This upright part is the backbone of a driverless stacker; the rest of the frame is joined to its faces. Coordinates are y from the centreline and z from the floor, in mm.
- Mast, in front: eight M12 screws from the front, y ±230, z 125, 195, 725, 795. It brings a tipping moment of 9.5 kN m.
- Drive plate, behind: four M12 screws pass through to it, y ±60 and ±235, z 361.5.
- Screwed on from behind: heat plate, M8, (-278, 416), (118, 416), (-278, 630), (186, 630); pump, M8, y 222 and 358, z 652 and 689; battery shelf, M10, y -210, -50, 110, z 694; junction boxes, M5, y -348, z 520 and 680, and y 345, z 745 and 905.
- Deck on top at z 969: M6, y ±90, ±260.
- Side panels at y ±378: M6, z 330, 630, 930.
- Grommet seats: 26 at (155, 410), 22 at (-120, 389).
- Floor clearance at least 15. 300 a year.

Nearly everything here is a hole in one plane, so the part is a flat plate, 756 × 949, laser-cut from S355 and then drilled and tapped in a jig.

The thickness is 15 mm. That gives the mast's M12 screws more thread than their own diameter, so they need no nuts behind the plate. The moment works over 600 mm between the two groups of screws: 9.5 kN m / 0.6 m = 16 kN, or 4 kN for each of the four upper screws. The same thickness leaves 4.5 mm of metal on either side of the M6 threads in the top and side edges. Those are blind, with 13 mm of full thread.

The drive plate's four holes are 13.5 clearance holes, because those screws find their thread in the drive plate. All other screws thread straight into this plate, so whatever hangs on it can be changed from one side.

The lower edge stands 20 above the floor.

The part in build123d (millimetres):

```python
"""Bulkhead."""

import math
from build123d import *

MAST_DEPTH = 130
MID_TIE_Z, LUG_Z, MAST_BOLT, MAST_BOLT_Y, MAST_BOLT_PITCH = 760, 160, 12, 230, 70
BULKHEAD_T, BODY_Y, FLOOR_GAP = 15, 378, 20
PLATE_Z = 349
PLATE_T = 25
PLATE_BOLT_Y = (-235, -60, 60, 235)
SHELF_Z = 660
SHELF_BOLT_Y, SHELF_BOLT_RISE = (-160, 0, 160), 34
HOSE_HOLE = (155, 410)
ENCODER_HOLE = (-120, 389)
WIDE_GROMMET = (20, 26)
DECK_Z = 975
DECK_T = 6
DECK_BOLT_Y = (-260, -90, 90, 260)
PANEL_BOLTS = [(MAST_DEPTH + BULKHEAD_T / 2, z) for z in (330, 630, 930)] + [(260, PLATE_Z + PLATE_T / 2), (262, 946)]
BATTERY_Y = -50
PACK_AT = (235, 290, 564)
PACK_BOLTS = [(PACK_AT[1] + y, PACK_AT[2] + z) for y in (-68, 68) for z in (88, 125)]
BODY_BOXES, BODY_BOX_PITCH = [(-348, 600), (345, 825)], 160
HEAT_Y = (-290, 198)
HEAT_Z = (404, 642)
HEAT_NOTCH = (130, 432)
HEAT_BOLTS = [(HEAT_Y[0] + 12, HEAT_Z[0] + 12), (HEAT_NOTCH[0] - 12, HEAT_Z[0] + 12), (HEAT_Y[0] + 12, HEAT_Z[1] - 12), (HEAT_Y[1] - 12, HEAT_Z[1] - 12)]
PITCH = {3: 0.5, 4: 0.7, 5: 0.8, 6: 1, 8: 1.25, 10: 1.5, 12: 1.75, 16: 2}  # ISO 261
CLEAR = {3: 3.4, 4: 4.5, 5: 5.5, 6: 6.6, 8: 9, 10: 11, 12: 13.5, 16: 17.5}  # ISO 273
DOWN = (Align.CENTER, Align.CENTER, Align.MAX)
X, Y, Z = Vector(1, 0, 0), Vector(0, 1, 0), Vector(0, 0, 1)
SIDES = (-1, 1)


def at(x, y, z, way=Z, across=None):
    """A place on a face; its z points out of the face."""
    return Location(Plane((x, y, z), z_dir=way, x_dir=across or (Y if abs(Vector(way).X) > 0.99 else X)))


def both_sides(half, axis=1):
    """Completes half an outline by its mirror image: about x (axis 1) or about y (axis 0)."""
    return [*half, *(tuple(-v if k == axis else v for k, v in enumerate(p)) for p in reversed(half))]


def outline(plane, points):
    """A face through the corners (u, v) or (u, v, radius)."""
    edges, ends = [], []
    for before, here, after in zip([points[-1], *points], points, [*points[1:], points[0]]):
        p = Vector(*here[:2])
        back, ahead = (Vector(*before[:2]) - p).normalized(), (Vector(*after[:2]) - p).normalized()
        radius, half = here[2] if len(here) > 2 else 0, math.radians(back.get_angle(ahead)) / 2
        ends.append((p + back * radius / math.tan(half), p + (back + ahead).normalized() * radius * (1 / math.sin(half) - 1), p + ahead * radius / math.tan(half)) if radius else (p, None, p))
    for (start, middle, end), (following, _, _) in zip(ends, [*ends[1:], ends[0]]):
        if middle is not None:
            edges.append(Edge.make_three_point_arc(start, middle, end))
        if (following - end).length > 1e-6:
            edges.append(Edge.make_line(end, following))
    face = Face(Wire(edges))
    return plane.location * (face if face.normal_at().Z > 0 else -face)


def hole(diameter, depth):
    Cylinder(diameter / 2, depth, align=DOWN, mode=Mode.SUBTRACT)


def blind_thread(size, depth):
    hole(size, depth)
    hole(round(size - PITCH[size] + 0.01, 1), depth + 3 * PITCH[size])


MAST_BOLTS = [(s * MAST_BOLT_Y, z + d * MAST_BOLT_PITCH / 2) for s in SIDES for z in (LUG_Z, MID_TIE_Z) for d in SIDES]
BODY_BOX_BOLTS = [(y, z + s * BODY_BOX_PITCH / 2) for y, z in BODY_BOXES for s in SIDES]
PLATE_BOLTS = [(y, PLATE_Z + PLATE_T / 2) for y in PLATE_BOLT_Y]

top = DECK_Z - DECK_T
with BuildPart() as part:
    with BuildSketch(Plane.YZ):
        add(outline(Plane.XY, both_sides([(BODY_Y, FLOOR_GAP, 10), (BODY_Y, top, 6)], 0)))
        with Locations(MAST_BOLTS):
            Circle(MAST_BOLT / 2, mode=Mode.SUBTRACT)
        with Locations(PLATE_BOLTS):
            Circle(CLEAR[12] / 2, mode=Mode.SUBTRACT)
        with Locations(HOSE_HOLE):
            Circle(WIDE_GROMMET[1] / 2, mode=Mode.SUBTRACT)
        with Locations(ENCODER_HOLE):
            Circle(11, mode=Mode.SUBTRACT)
    extrude(amount=BULKHEAD_T)
    with Locations([at(BULKHEAD_T, y, z, X) for y, z in HEAT_BOLTS + PACK_BOLTS]):
        hole(8, BULKHEAD_T)
    with Locations([at(BULKHEAD_T, BATTERY_Y + y, SHELF_Z + SHELF_BOLT_RISE, X) for y in SHELF_BOLT_Y]):
        hole(10, BULKHEAD_T)
    with Locations([at(BULKHEAD_T, y, z, X) for y, z in BODY_BOX_BOLTS]):
        hole(5, BULKHEAD_T)
    with Locations([at(BULKHEAD_T / 2, y, top) for y in DECK_BOLT_Y] + [at(BULKHEAD_T / 2, s * BODY_Y, z, s * Y) for s in SIDES for _, z in PANEL_BOLTS[:3]]):
        blind_thread(6, 13)

result = part.part
```
